Each column of a test frame hides a ball screw and guides behind two bent side covers. The covers leave a tall gap on the column's outer face, and this part closes it and joins the two covers into one hood.

Requirements, measured from the screw's axis, outward positive:
- The covers are 1,592.3 mm high and the column is 155 mm wide. Each cover has a border 24 mm wide on the outer face.
- The inner faces of those borders lie at 48.48 mm.
- A sensor strip inside, 50.8 mm wide, reaches out to 46.35 mm and must not be touched.
- The hood lifts off as one piece for service.
- It carries no load beyond knocks and a leaning hand.
- It is seen from outside and painted with the covers.
- 80 a year.

The part is a flat sheet of DC01, 1.52 mm thick, without folds, since the covers stiffen it. It is laser-cut, and takes spot welds and powder coating well.

Only 2.13 mm lies between the borders and the sensor strip, so behind the borders the sheet would have 0.6 mm left, too little for a leaning hand. Between weld rows 119 mm apart, 200 N in the middle bends the sheet in by about 0.0169 x 200 x 119² / 67,500 = 0.7 mm, and it would touch the strip. The panel therefore lies on the outside of the borders, from 50 to 51.52 mm, which leaves 3.65 mm to the strip. Even if the borders give as much as the sheet, so that it bends over the column's whole 155 mm, the hand moves it by 0.0169 x 200 x 155² / 67,500 = 1.2 mm, and over 2 mm stays free.

The gap between the borders is 155 - 2 x 24 = 107 mm. At 131 mm wide, the panel laps 12 mm over each border, room for a row of spot welds that doesn't show at the edge. It stands 1.52 mm proud of the covers and of the column's cap, and its own long edges show as two straight lines. They are deburred before coating, since hands reach them.

The height is the covers' own 1,592.3 mm, so the hood ends level at both ends. There are no holes: the covers carry the screws. The long sheet is limp alone and gets its stiffness from the bent covers.

The model, in CadQuery:

```python
"""Column panel. Lies on the outside of the covers' outer borders, so that a leaning hand can't bend it onto the sensor strip."""

import cadquery as cq

SHEET = 1.52
BED_TOP = 312
COLUMN_W = 155
COLUMN_D = 100
COLUMN_BORDER = 24
FRAME_H = 1917
CAP_T = 12.7
BEAM_TOP = FRAME_H - CAP_T

panel = (
    cq.Workplane("XY")
    .center(0, (COLUMN_D + SHEET) / 2)
    .box(COLUMN_W - COLUMN_BORDER, SHEET, BEAM_TOP - BED_TOP, centered=(True, True, False))
)

result = panel
```
